The right upper arm of a teaching robot needs a smooth black shell that guards its servos when the robot falls. Datum: the axis on which the arm lifts, fore and aft, at the middle of its servo.

- That servo is 32 mm wide and 34 deep. Its nose ends 11.5 mm above the datum, with bevelled corners. M2 threads in front and rear faces, 13.5 mm outward, 14.5 below. From 12 mm below, a raised pad 21 wide and 2 high fills the middle of both faces.
- From a socket in its rear face, 5 mm outward and 26.5 below, a lead 2.8 mm thick turns down, 20.5 mm behind the middle. From 37 below it leans back to pass the elbow's servo, and is 27 behind at 44 below.
- A folded bracket holds its tail front and rear: outer faces 18.6 mm from the middle, with 1.6 mm screw heads; top of its floor 40 mm below. Its sides turn down from the floor, as far out and with the same heads.
- The shoulder's fork holds it front and rear: inner faces 20.5 mm from the middle, sweeping a radius of 11.6 mm below the axis as the arm lifts 90°.
- The shoulder's own cover needs the inner top corner, above a line from 16 mm inward and 22 below to 2 inward and 12 below.
- Elbow axis: 59 mm below, 13.5 ahead. The forearm's fork turns outside it, 22 mm out, with 1.6 mm screw heads.
- 40 a year.

At 40 a year, a handed shell with a ring and inner pads is printed in PA12 powder, then smoothed and painted. Walls are 1 mm.

Front and rear walls stand 21.5 mm from the middle and begin 12.5 mm below the datum, under the fork's sweep. Above that only the outer wall goes on. It is 39 mm wide and so passes between the fork's ears with 1 mm a side, and ends in a lip bent in over the servo's bevelled nose. The inner top corners are cut off for the shoulder's cover. From 22 mm below the datum the rear wall leans out to clear the lead, and its lower edge stands 26 mm from the middle.

Over the elbow stands a solid ring, 42 mm outside and 30 inside, centred 8 mm behind the joint's axis. It begins 23.9 mm out, 0.3 beyond the fork's screw heads, and ends at 28.5, so it meets the floor before the joint does. A sloping shoulder and a gusset above the fork carry it.

Two screws, front and rear, go through inner pads into the servo's own threads.

CAD program (CadQuery, mm):

```python
"""Right arm cover."""

import cadquery as cq

T, BEND = 1.5, 1.5  # sheet thickness, inside radius
M2_FREE = 2.4
WALL = 1.0  # covers
CASE = 16
TAIL = 38.5
FLANGE = 17
HORN = 20.5
PAD_HALF = 10.5
DODGE = PAD_HALF + 0.3  # what lies on a flange keeps this far from its middle
ROW = 13.5
NEAR = 14.5
EAR = 11
FORK = HORN + T
KNEE_RING = (21, 15)
LINK_DROP = TAIL + BEND + T
UPPER_ARM = LINK_DROP + BEND + CASE
ELBOW_RING_Y = -5.5
ARM_HALF, ARM_BLEND, ARM_CREASES = 21.5, 2, (5.2, -32)  # the arm's cover bends in over the servo's nose, and out to the elbow's ring

skin, low, inside, back = CASE + 0.3 + WALL, -39.5, FORK + 1.9, 26
(top, crease), ring_top = ARM_CREASES, KNEE_RING[0] - UPPER_ARM


def across(corners, half):
    """A solid from a side view (y, z), half to each side."""
    return cq.Workplane("YZ").polyline(corners).close().extrude(half, both=True)


def through(corners, half):
    """A solid from a front view (x, z), half to the front and the back."""
    return cq.Workplane("XZ").polyline(corners).close().extrude(half, both=True)


def block(xs, ys, zs):
    return cq.Workplane("XY", origin=(xs[0], ys[0], zs[0])).box(
        xs[1] - xs[0], ys[1] - ys[0], zs[1] - zs[0], centered=False
    )


def turned(corners):
    """A solid of revolution from its half section (radius, height), about the elbow's axis."""
    return (
        cq.Workplane("YX", origin=(0, ELBOW_RING_Y, -UPPER_ARM))
        .polyline(corners)
        .close()
        .revolve(360, (0, 0, 0), (0, 1, 0))
    )


def plan(inset):
    """The cover's plan, as a tall solid."""
    return (
        cq.Workplane("XY", origin=(0, 0, -50))
        .polyline([
            (1 - CASE - inset, inset - ARM_HALF),
            (skin - inset, inset - ARM_HALF),
            (skin - inset, ARM_HALF - 0.65 * inset),
            (5 - 0.4 * inset, back + 1 - inset),  # the rear corner is cut off in a facet
            (1 - CASE - inset, back + 1 - inset),
        ])
        .close()
        .extrude(60)
        .faces(">X")
        .edges("|Z")
        .fillet(ARM_BLEND - inset)
    )


side = [
    (-ARM_HALF, -12.5), (-19.5, -12.5), (-19.5, top), (19.5, top), (19.5, -12.5),
    (ARM_HALF, -12.5), (ARM_HALF, -22), (back, low), (-ARM_HALF, low),
]
room = [
    (WALL - ARM_HALF, 10), (ARM_HALF - WALL, 10), (ARM_HALF - WALL, -22.1),
    (back - WALL + 0.2, low - 1), (WALL - ARM_HALF, low - 1),
]
body = across(side, 30).intersect(plan(0))
hollow = across(room, 30).intersect(plan(WALL))
lip = through([
    (skin, top), (skin - 6, top + 6), (skin - 6.7, top + 5.3),
    (skin - WALL, top - 0.4), (skin - WALL, top - 1), (skin, top - 1),
], 19.5)

# the shoulder that leads to the ring
shoulder_half = ARM_HALF - ARM_BLEND
cover = (
    cq.Workplane("YZ", origin=(skin - 0.5, 0, 0))
    .polyline([(shoulder_half, low), (shoulder_half, crease), (-shoulder_half, crease), (-shoulder_half, low)])
    .close()
    .workplane(offset=inside + 1.6 - (skin - 0.5))
    .polyline([
        (ELBOW_RING_Y + 7, low), (ELBOW_RING_Y + 7, ring_top - 0.1),
        (ELBOW_RING_Y - 7, ring_top - 0.1), (ELBOW_RING_Y - 7, low),
    ])
    .close()
    .loft()
)
cover = cover.union(body.cut(hollow)).union(lip)
cover = cover.cut(through([(-CASE, -22), (-2, -12), (-CASE, -12)], 30))  # these corners pass the shoulder cap

bib = (
    cq.Workplane("XZ", origin=(0, WALL - ARM_HALF, 0))
    .polyline([(-CASE + 1, -35), (-18, -41), (-18, -45.5), (20, -45.5), (20, -41), (skin, -34), (0, -34)])
    .close()
    .extrude(WALL)
    .faces("<Z")
    .edges("|Y")
    .fillet(1.5)
)
cover = cover.union(bib)

flare = (
    turned([
        (KNEE_RING[1] + 0.3, skin - 0.5), (25, skin - 0.5),
        (KNEE_RING[0] - 0.3, inside + 1.6), (KNEE_RING[1] + 0.3, inside + 1.6),
    ])
    .cut(block((0, inside), (-40, 40), (-100, low)))
    .cut(block((0, inside), (-40, -ARM_HALF), (-100, 0)))
)
cover = cover.union(flare)

gusset = turned([
    (KNEE_RING[1] + 0.5, HORN), (KNEE_RING[0] - 0.5, HORN),
    (KNEE_RING[0] - 0.5, inside + 1), (KNEE_RING[1] + 0.5, inside + 1),
]).intersect(block((0, 30), (-ARM_HALF, 40), (EAR + 1.5 - UPPER_ARM, 0)))
cover = cover.union(gusset)  # behind the ring, above the fork's sweep

outer, inner = KNEE_RING
face = inside + 4.6
ring = (
    turned([
        (inner, inside), (outer, inside), (outer, inside + 1.8),
        (outer - 1.4, face), (inner + 0.6, face), (inner, face - 2),
    ])
    .faces(">X")
    .edges(cq.selectors.RadiusNthSelector(-1))
    .fillet(1)
    .faces(">X")
    .edges(cq.selectors.RadiusNthSelector(0))
    .fillet(0.8)
)
cover = cover.union(ring)  # it stands free, and takes the elbow's knocks

for s in (1, -1):
    cover = cover.union(
        block((DODGE, skin - 0.7), sorted((s * FLANGE, s * (ARM_HALF - 0.7))), (-NEAR - 3, -NEAR + 2))
    )
cover = cover.cut(
    cq.Workplane("XZ").center(ROW, -NEAR).circle(M2_FREE / 2).extrude(30, both=True)
)

result = cover.mirror("YZ")
```
